Needed: the insulating rotor of a three-pole 600 V switch. Its axis is upright; z is height above the box's lower outer face.

It holds three copper blades, 90 x 12 x 3, centred on the axis at z 42, 98 and 154. They project both ways into contacts 38 mm out, and must keep their angle to each other. Each pole has a chamber with walls 3.6 mm thick, centred 18.5 mm above and below its blade. Notches in these walls, 42 mm wide and 21 deep past the axis, with 15 mm corners, take the rotor from the front. A shield's tongues then fill their open side, from 12 mm in front of the axis outward, and keep 21 mm from the axis. No arc may pass the notches, and the walls may carry the rotor's weight.

Below, a crank drives it by two 8 mm pins, 26 mm apart, standing from z 20.7 to 28.7. Between them the crank's shaft ends at z 23. Above, a 5.9 mm pin comes down through the top wall (inner face z 243.5) to z 219. Torque 21 Nm at worst, swing 50 degrees. It must lift in and out over the crank's pins; the upper pin goes in after it, and comes out first.

Three blades that must agree in angle are best fixed in one go, so the rotor is compression moulded round them in SMC, a glass-filled thermoset that stands the arc's heat. Each blade's hole fills and keys it.

The core is a 13.5 x 30 bar. The blades cross its narrow side, which leaves 38 mm free at each end, and its corners stay inside the notches.

Six discs, 3 mm thick and 25 mm in radius, overlap the notches by 1.5 to 4 mm behind the axis, and by under 1 mm at the feet of the shield's tongues. Each sits just above its wall, so it closes the notch together with the tongue, and carries the weight.

A hub of 20 mm radius takes the crank's pins in holes 8.3 wide and 6.5 deep. They engage by 5.2 mm, and each presses with 21 Nm / 26 mm = 810 N, or 19 MPa. The top ends at z 233, leaving 10.5 mm to lift it off the crank's pins once the upper pin is out. There a 6 mm bore, 14 deep, runs on the upper pin. Flat faces have 0.6 degrees of draft.

CAD program (CadQuery, mm):

```python
"""Rotor."""

from math import cos, radians, sin
import cadquery as cq

MID = 98  # middle pole
POLE_PITCH = 56
TROUGH = 37
POLES = (-POLE_PITCH, 0, POLE_PITCH)
WALLS = [y + side * TROUGH / 2 for y in POLES for side in (-1, 1)]
COPPER = 3
BLADE_L, BLADE_W, ROTOR_SECTION, ROTOR_START, ROTOR_END, ROTOR_BORE = 90, 12, (13.5, 30), 23.5, 233, 14
ROTOR_R = 20
BAFFLE_R = 25
BAFFLE_T = 3
BAFFLE_OFF = 3.3
PIN_D = 6
ROTOR_SWING = 50
COUPLING_R = 13
COUPLING_HOLE = (8.3, 6.5)
DRAFT = 0.6


def polar(r, angle):
    return (r * cos(radians(angle)), r * sin(radians(angle)))


COUPLING_HOLES = [polar(side * COUPLING_R, ROTOR_SWING) for side in (-1, 1)]


def drafted(places, width, height, depth):
    """Rectangles on XZ, drawn out and drafted to both sides of the parting plane."""
    return (
        cq.Workplane("XZ")
        .pushPoints(places)
        .rect(width, height)
        .extrude(depth, taper=DRAFT)
        .mirror("XZ", union=True)
    )


def rotor_moulding():
    """Moulded round the three blades; its discs close the notches of the base's walls, and rest on these."""
    narrow, wide = ROTOR_SECTION
    discs = drafted(
        [(0, MID + y + BAFFLE_OFF) for y in WALLS], 2 * BAFFLE_R + 2, BAFFLE_T, BAFFLE_R + 1
    ).intersect(cq.Workplane("XY").circle(BAFFLE_R).extrude(ROTOR_END))
    bar = drafted(
        [(0, (ROTOR_START + 2 + ROTOR_END) / 2)], narrow, ROTOR_END - ROTOR_START - 2, wide / 2
    )
    # hub for the crank's pins
    hub = drafted([(0, ROTOR_START + 11 / 2)], 2 * BAFFLE_R, 11, BAFFLE_R).intersect(
        cq.Workplane("XY").circle(ROTOR_R).extrude(ROTOR_END)
    )
    return bar.union(discs).union(hub)


def make_blade():
    return (
        cq.Workplane("XY")
        .workplane(offset=-COPPER / 2)
        .slot2D(BLADE_L, BLADE_W)
        .circle(3 / 2)  # keys it in the rotor
        .extrude(COPPER)
    )


rotor = rotor_moulding()
for y in POLES:
    rotor = rotor.cut(make_blade().translate((0, 0, MID + y)))

coupling_holes = (
    cq.Workplane("XY", origin=(0, 0, ROTOR_START))
    .pushPoints(COUPLING_HOLES)
    .circle(COUPLING_HOLE[0] / 2)
    .extrude(COUPLING_HOLE[1])
)
pin_bore = cq.Workplane("XY", origin=(0, 0, ROTOR_END)).circle(PIN_D / 2).extrude(-ROTOR_BORE)

result = rotor.cut(coupling_holes).cut(pin_bore)
```
